- Carries the output shaft of a track drive through the side frame of a crawler.
- Datum: the frame's outer face; distances run outward, in mm.
- Frame: 5 thick, with a 37 bore and four M3 threads on a 45 circle.
- Shaft: two sealed bearings, 8 x 19 x 6, are pressed on it with an 8 long sleeve between their inner rings. The inner bearing starts at -1.
- The shaft's 24 flange starts at 20.
- A hollow sprocket turns round the housing. It starts at 8 and is 55 across inside.
- Peak loads: 58 N of track pull at 17, and 124 N from a gear at -8.5.
- No fitting force may cross the balls. Duct dust outside, grease inside.
- 300 yearly.

The two bearing seats must be in line, so I turn the housing from 6061 and bore both seats on one axis. A 36.96 mm pilot, 1 mm long, centres it in the frame. Its flange is 53 mm across and 3.5 mm thick, with four countersunk M3 screws.

Beyond the flange it narrows to 25 mm and reaches 19 mm out, inside the sprocket. The track's pull then acts within the outer bearing's width. The wall round the outer seat is 3 mm.

The seats are 19.02 mm, slightly larger than the outer rings. These slide in and are bonded, so nothing is pressed across the balls. The inner seat is 6.1 mm deep for a 6 mm ring. The shoulders are therefore 7.9 mm apart, 0.1 mm less than the sleeve, and the housing can't clamp the bearings against each other.

The gear overhangs, so the inner bearing carries most: 124 x 24.5 / 14 = 217 N at peak.

The part in CadQuery (millimetres):

```python
"""Bearing housing. The bearings are pressed onto the shaft by their inner rings; their outer rings slide into these seats and are bonded there, unloaded.
z runs outward from the housing's inner end, which lies 1 mm inside the frame's outer face."""

import cadquery as cq

CLEARANCE = {1.6: 1.8, 2: 2.2, 2.5: 2.9, 3: 3.4, 4: 4.5}
SUNK_HEAD = 2.24  # ISO 10642 head, in screw diameters
LEAD = 0.3  # lead-in chamfer
SLIP = 0.02  # play of a slip fit: added to the seats' diameter, and taken off the pilot's radius
B698 = (8, 19, 6, 11.5)
SEAT_698 = B698[1] + SLIP
FRAME_Y, FRAME_T = 43, 5
FRAME_OUT = FRAME_Y + FRAME_T
HOUSING_Y, HOUSING_L, HOUSING_PILOT, HOUSING_D, HOUSING_PCD, HOUSING_FLANGE = 47, 20, 37, 53, 45, 3.5
END_FLOAT = 0.1

shoulder, w = B698[1] / 2 - 1.2, B698[2]
PILOT_L = FRAME_OUT - HOUSING_Y

housing = (
    cq.Workplane("XY")
    .circle(HOUSING_PILOT / 2 - SLIP)
    .extrude(PILOT_L)
    .faces(">Z").workplane()
    .circle(HOUSING_D / 2)
    .extrude(HOUSING_FLANGE)
    .faces(">Z").edges().chamfer(LEAD)
    .faces(">Z").workplane()
    .polarArray(HOUSING_PCD / 2, 0, 360, 4)
    .cskHole(CLEARANCE[3], SUNK_HEAD * 3, 90)
)

housing = housing.union(
    cq.Workplane("XY", origin=(0, 0, PILOT_L))
    .circle(12.5)
    .extrude(HOUSING_L - PILOT_L)
)

# A bore with a bearing seat at each end; the near seat is deeper than its ring.
housing = (
    housing
    .cut(cq.Workplane("XY").circle(shoulder).extrude(HOUSING_L))
    .cut(cq.Workplane("XY").circle(SEAT_698 / 2).extrude(w + END_FLOAT))
    .cut(cq.Workplane("XY", origin=(0, 0, HOUSING_L - w)).circle(SEAT_698 / 2).extrude(w))
    .faces("<Z or >Z").edges().chamfer(LEAD)
)

result = housing
```
